An eccentric clamp holds boards down on the sliding table of a panel saw. Its arm slides up and down on an upright post, which can be moved along the table's T-slot. Design the post; heights count from the table top.

- Foot: a loose steel disc lies on the table, 60 mm in diameter and 10 mm thick, with a bore of 10.5 mm. The post stands on it.
- T-slot: an M10 nut sits between 4.5 and 18.5 mm below the table top. The slot's floor is at 20 mm.
- Arm: bore 32 mm, 38 mm high. Its underside is set anywhere from 73 to 248 mm, and it must slide easily.
- Load: clamping lifts the arm with 1 kN, 148 mm from the post's axis.
- The operator loosens and tightens the post whenever the clamp moves.
- 300 a year; wood dust.

The small stud decides this part, not the thick post. When the clamp pulls, the post tries to tip over the edge of its shoulder, 16 mm from the axis. To hold it, the stud needs 1 kN x (148 + 16) / 16 = 10.3 kN. In the 7.7 mm undercut behind the thread that is 220 MPa. Tightening also twists the undercut, with about 0.1 x 10 mm x 10.3 kN = 10.3 Nm, or 115 MPa of shear. Together that counts as √(220² + 3 x 115²) = 297 MPa. Mild steel yields at 235 MPa, so the post is turned from C45, bought quenched and tempered, which holds 430 MPa.

Such a pull takes about 28 Nm of tightening: the 10.3 Nm in the thread, and 0.15 x 11.5 mm x 10.3 kN = 17.8 Nm to turn the broad shoulder on the disc. That is more than a hand can give on a smooth bar. An 8 mm cross hole takes a tommy bar. It is 30 mm above the table, where the arm never covers it.

The stud ends 18 mm below the table top. It fills the nut almost completely but stays 2 mm off the slot's floor, which it would otherwise push against.

The post is 31.9 mm in diameter, for 0.1 mm of play in the arm, and ends at 292 mm, 6 mm above the arm's highest position. It is ground and chromed so that the arm slides.

The model, in build123d:

```python
"""Clamp post."""

from functools import cache
from build123d import *

RELIEF = {8: 6, 10: 7.7, 12: 9.4, 20: 16.4}  # thread undercuts, DIN 76
CLAMP_POST_D = 32
CLAMP_POST_H = 292
CLAMP_FOOT_T = 10
RIGHT = (1, 0, 0)
CUT = Mode.SUBTRACT
STANDING = (Align.CENTER, Align.CENTER, Align.MIN)


def on(way, x=0, y=0, z=0):
    """A place whose z axis points that way; if that is level, its y axis points up."""
    return Plane((x, y, z), x_dir=RIGHT if way[2] else (-way[1], way[0], 0), z_dir=way).location


def outline(points, mode=Mode.ADD):
    """Sketch: a polygon through (u, v) or (u, v, corner radius)."""
    with BuildSketch() as sketch:
        Polygon(*[p[:2] for p in points], align=None)
        for u, v, r in (p for p in points if len(p) == 3):
            fillet(sketch.vertices().sort_by_distance((u, v, 0))[0], r)
    add(sketch.sketch, mode=mode)


def boss(points, way, d, length, mode=Mode.ADD):
    with Locations(*[on(way, *p) for p in points]):
        Cylinder(d / 2, length, align=STANDING, mode=mode)


def drill(points, way, d, depth):
    boss(points, way, d, depth, CUT)


def revolved(profile, mode=Mode.ADD):
    """Feature: the profile (r, z) turned about z."""
    with BuildSketch(Plane.XZ) as section:
        outline(profile)
    revolve(section.sketch, Axis.Z, mode=mode)


def stepped(start, steps, bore=0, lead=0.5):
    """Feature: a shaft along z from start, in steps of (diameter, end), with a lead-in at both ends."""
    rim, z = [], start
    for d, end in steps:
        rim += [(d / 2, z), (d / 2, end)]
        z = end
    first, last = rim[0][0], rim[-1][0]
    revolved([(bore / 2, start), (first - lead, start), (first, start + lead), *rim[1:-1], (last, z - lead), (last - lead, z), (bore / 2, z)])


@cache
def make_clamp_post():
    with BuildPart() as p:
        stepped(-18, [(10, CLAMP_FOOT_T - 3), (RELIEF[10], CLAMP_FOOT_T), (CLAMP_POST_D - 0.1, CLAMP_POST_H)], lead=1)
        drill([(-CLAMP_POST_D / 2, 0, 30)], RIGHT, 8, CLAMP_POST_D)  # for a tommy bar
    return p.part


result = make_clamp_post()
```
